The rear bearing and the holding brake of a servo motor hang on one removable piece. Distances are from the motor's mounting face; angles from the right-hand flat, seen from the rear.

1. Housing: 106 mm bore from 127 mm, seat at 133 mm up to 129 mm across; four M5 x 16 screws on a 118 mm circle at 45° and every 90°, with 11 mm of thread.
2. Bearing 17 x 40 x 12 mm from 123 to 135 mm, 270 N radial. Its outer ring must slide but not creep round. A 1.9 mm high wave washer presses on its front.
3. Brake, in front: 97.84 mm outside, 50 mm bore, rear face at 133 mm, 1.4 kg, 8.5 N m. Three M5 screws on an 88 mm circle at 82.5° and every 120°. Its leads leave at 35 mm radius, 247.5°.
4. The shaft is 22 mm thick in front of the bearing, whose inner ring is pressed on it. A circlip at the motor's front bearing keeps the shaft from moving rearward.
5. It must come out without prying. 5,000 a year.

Housing, brake and bearing must share one axis, so the piece is a die casting in A380 whose pilot and bearing seat are turned in one chucking.

The flange is 5 mm thick, which leaves the M5 x 16 screws their 11 mm of thread. Under it a collar has two fits: 105.94 mm outside for the housing, 98 mm inside for the brake. The bearing hub is 48 mm across and reaches forward to 117 mm inside the brake's 50 mm bore, so the two share the same length.

The seat is 40.02 mm, so the outer ring slides. A 2 mm groove at 130 mm takes an O-ring that keeps it from creeping. A lip with a 32 mm bore backs the wave washer and clears the shaft.

Two M5 threads in the flange let screws jack the holder out. Its lip takes the bearing along, and with it the shaft: the front circlip must come off first, and the shaft be pressed rearward as the screws are turned, or the bearing's balls take the pull. An 8 mm wide slot passes the brake's leads.

The model, in CadQuery:

```python
"""Bearing holder."""

import math
import cadquery as cq

STOCK = 0.8  # on faces that are machined
BORE_STOCK = 0.5
LEAD_IN = 0.5
OPENING_D = 106  # the rotor goes in through it
HOLDER_D = 128
HOLDER_Z0 = 133
HOLDER_Z1 = 138
HOLDER_PILOT_Z = 126  # front end of the pilot
HOLDER_PCD = 118
HOLDER_ANGLES = [45, 135, 225, 315]
JACKING_ANGLES = [0, 180]  # two M5 threads lift the holder out
HOLDER_HUB_D = 48
HOLDER_HUB_Z = 117
HOLDER_LIP_D = 32
REAR_BEARING = (17, 40, 12)
REAR_BEARING_Z = 123
WAVE_HIGH = 1.9  # as fitted; 3.55 free, and 70 N on the outer ring
WAVE_Z = REAR_BEARING_Z - WAVE_HIGH
O_RING_GROOVE = (2, 1.2)  # wide and deep
CREEP_RING_Z = 130  # an O-ring in the seat keeps the floating outer ring from creeping round
LEAD_WINDOW = (8, 7)  # for the brake's leads: wide, and how far it runs outward
BRAKE_D = 98
BRAKE_GROOVE = (61, 78, 20)  # inside, outside, depth
BRAKE_PCD = 88
POST_ANGLES = [22.5, 142.5, 262.5]
BRAKE_MOUNT_ANGLES = [a + 60 for a in POST_ANGLES]
BRAKE_LEAD_ANGLE = 247.5
BRAKE_LEAD_R = 35  # the leads leave toward the rear, through the bearing holder
CLEAR = {3: 3.4, 4: 4.5, 5: 5.5, 6: 6.6}


def polar(r, angle):
    return (r * math.cos(math.radians(angle)), r * math.sin(math.radians(angle)))


def on_circle(diameter, angles):
    return [polar(diameter / 2, a) for a in angles]


def outline(points):
    """A sketch through points (x, y), or (x, y, radius) where the corner is rounded."""
    corners = [p[:2] for p in points]
    sketch = cq.Sketch().polygon(corners + corners[:1])
    for x, y, *radius in points:
        if radius:
            sketch = sketch.vertices(cq.selectors.NearestToPointSelector((x, y, 0))).fillet(radius[0]).reset()
    return sketch


def turned(points):
    """The solid of a profile of (r, z) or (r, z, radius) about z."""
    return cq.Workplane("XZ").placeSketch(outline(points)).revolve(360, (0, 0, 0), (0, 1, 0))


def holder_casting():
    under_z, pilot_z, bore_r = HOLDER_Z0 - STOCK, HOLDER_PILOT_Z - STOCK, REAR_BEARING[1] / 2 - BORE_STOCK
    web_z, seat_r = HOLDER_Z0 + 0.5, BRAKE_GROOVE[1] / 2
    return turned([(HOLDER_D / 2, under_z), (HOLDER_D / 2 - 0.2, HOLDER_Z1, 0.5), (bore_r, HOLDER_Z1), (bore_r - 0.4, WAVE_Z + BORE_STOCK), (HOLDER_LIP_D / 2 + 0.1, WAVE_Z + BORE_STOCK),
                   (HOLDER_LIP_D / 2 - 0.1, HOLDER_HUB_Z), (HOLDER_HUB_D / 2 - 0.4, HOLDER_HUB_Z, 1), (HOLDER_HUB_D / 2, web_z, 1), (seat_r - 1, web_z), (seat_r, under_z),
                   (BRAKE_D / 2 - BORE_STOCK - 0.2, under_z), (BRAKE_D / 2 - BORE_STOCK, pilot_z), (OPENING_D / 2 + BORE_STOCK, pilot_z), (OPENING_D / 2 + BORE_STOCK + 0.2, under_z)])


HOLDER_PILOT_R = OPENING_D / 2 - 0.03
REAR_SEAT_R = REAR_BEARING[1] / 2 + 0.01  # the outer ring floats
HOLDER_PILOT = [(HOLDER_PILOT_R - LEAD_IN, HOLDER_PILOT_Z), (HOLDER_PILOT_R, HOLDER_PILOT_Z + LEAD_IN), (HOLDER_PILOT_R, HOLDER_Z0)]
BRAKE_REGISTER = [(BRAKE_D / 2 + LEAD_IN, HOLDER_PILOT_Z), (BRAKE_D / 2, HOLDER_PILOT_Z + LEAD_IN), (BRAKE_D / 2, HOLDER_Z0), (BRAKE_GROOVE[1] / 2 - 2, HOLDER_Z0)]
REAR_SEAT = [(REAR_SEAT_R + LEAD_IN, HOLDER_Z1), (REAR_SEAT_R, HOLDER_Z1 - LEAD_IN), (REAR_SEAT_R, WAVE_Z)]
CREEP_GROOVE_R = REAR_BEARING[1] / 2 + O_RING_GROOVE[1]
LEAD_WINDOW_CENTRE = polar(BRAKE_LEAD_R + LEAD_WINDOW[1] / 2, BRAKE_LEAD_ANGLE)
FLANGE_THICK = HOLDER_Z1 - HOLDER_Z0

# pilot for the rear bracket outside, register for the brake inside
under_flange = turned([(HOLDER_D, HOLDER_Z0), *HOLDER_PILOT[::-1], *BRAKE_REGISTER, (BRAKE_REGISTER[-1][0], HOLDER_HUB_Z), (HOLDER_D, HOLDER_HUB_Z)])
rear_seat = turned([(0, WAVE_Z), *REAR_SEAT[::-1], (0, HOLDER_Z1)])
creep_groove = cq.Workplane("XY", origin=(0, 0, CREEP_RING_Z - O_RING_GROOVE[0] / 2)).circle(CREEP_GROOVE_R).extrude(O_RING_GROOVE[0])

holder = (
    holder_casting()
    .cut(under_flange)
    .cut(rear_seat)
    .cut(creep_groove)
    .copyWorkplane(cq.Workplane("XY", origin=(0, 0, HOLDER_Z1)))
    .pushPoints(on_circle(HOLDER_PCD, HOLDER_ANGLES) + on_circle(BRAKE_PCD, BRAKE_MOUNT_ANGLES))
    .hole(CLEAR[5], FLANGE_THICK)
    .pushPoints(on_circle(HOLDER_PCD, JACKING_ANGLES))
    .hole(5, FLANGE_THICK)
    .pushPoints([LEAD_WINDOW_CENTRE])
    .slot2D(LEAD_WINDOW[1] + LEAD_WINDOW[0], LEAD_WINDOW[0], BRAKE_LEAD_ANGLE)
    .cutBlind(-FLANGE_THICK)
)

result = holder
```
